To keep a load lock's lid either shut or raised, a sprung 5 mm pin in the hand lever must drop into this piece, which stands on the lid's top at its left edge. Taken from the lever's pivot on the lid, 8 below that top, the pin swings on a radius of 22.9; it must be caught at 52.5 to 55.1° above the forward horizontal when shut, as the lid settles on its seal, and at 126.5° when raised, and it rubs along the piece in between. The pin's tip reaches 4.6 inside the lid's edge and draws back by 5, and the lever passes 2.3 outside that edge. A 250 N heave on the 118 long lever puts 250 x 118/22.9 = 1.3 kN on the pin; 12 are made a year.

The pin rubs across this block each time the lid is worked, so it is milled from 420 stainless and hardened; a soft face would soon be scored.

Two holes lie where the pin stops, 13.6 before and behind the pivot and 10.5 above the lid. They are 7 across for a 5 mm pin. As the seal settles, the pin moves 22.9 x 2.6° = 1.0 along its arc, and the hole still leaves about 0.5 at either end of that.

The block is 38 long and 16 high. That puts about 2 of metal round the outer side of each hole, with upper corners of 5.5 following their curve, and keeps the pin's centre 1.1 below the top edge as it crosses.

Set 0.5 inside the lid's edge, the block takes 4.1 of the pin. At 1.3 kN the bearing pressure is 1300/(5 x 4.1) = 63 MPa, little for this steel. Two countersunk M4 between the holes hold it down.

The part in FreeCAD (millimetres):

```python
"""Latch catch. Its origin is on the lid's top, 8 above the lever's pivot on the lid, in the middle of the block's width; y points to the rear."""

import FreeCAD as App
import Part
from FreeCAD import Vector

CLEAR = {2: 2.4, 3: 3.4, 4: 4.5, 5: 5.5, 6: 6.6, 8: 9}
SUNK_HEAD = {3: (6.72, 2), 4: (8.96, 2.5)}  # ISO 10642: head, key
LID_T = 16
CRANK, SHUT_ANGLE = 33, 36
RAISED_ANGLE = 110  # past centre
LATCH_AT = (55, 6.5)
CATCH_W, CATCH_L, CATCH_H = 12, 38, 16
CATCH_R = 5.5
CATCH_SCREW_PITCH = 12.5
CATCH_HOLE_D = 7
SEAL_SWING = 2.6  # degrees that the levers swing as the air presses the lid down


def row(pitch, count):
    return [pitch * (k - (count - 1) / 2) for k in range(count)]


def pin_hole(angle):
    pin = App.Rotation(Vector(0, 0, 1), angle).multVec(Vector(LATCH_AT[0] - CRANK, LATCH_AT[1], 0))
    return Vector(-CATCH_W / 2, -pin.x, pin.y - LID_T / 2)


SHUT_HOLE = pin_hole(SHUT_ANGLE + SEAL_SWING / 2)
RAISED_HOLE = pin_hole(RAISED_ANGLE)
CATCH_SCREWS = [Vector(0, y, CATCH_H) for y in row(CATCH_SCREW_PITCH, 2)]


def drill(diameter, depth):
    return Part.makeCylinder(diameter / 2, depth, Vector(0, 0, -depth))


def countersink(size, depth):
    head = SUNK_HEAD[size][0] / 2
    cone = Part.makeCone(0, head, head, Vector(0, 0, -head))
    return cone.fuse(drill(CLEAR[size], depth))


# The plunger's pin rides on its face and drops in with the lid shut or raised
catch = Part.makeBox(CATCH_W, CATCH_L, CATCH_H, Vector(-CATCH_W / 2, -CATCH_L / 2, 0))
top_ends = [
    e for e in catch.Edges
    if abs(e.CenterOfMass.z - CATCH_H) < 1e-6 and abs(abs(e.CenterOfMass.y) - CATCH_L / 2) < 1e-6
]
catch = catch.makeFillet(CATCH_R, top_ends)
# Wide holes leave the pin free on the stops, and whether the lid's seal is slack or squeezed
for hole in (SHUT_HOLE, RAISED_HOLE):
    catch = catch.cut(Part.makeCylinder(CATCH_HOLE_D / 2, CATCH_W, hole, Vector(1, 0, 0)))
for screw in CATCH_SCREWS:
    catch = catch.cut(countersink(4, CATCH_H).translated(screw))

result = catch.removeSplitter()
Part.show(result)
```
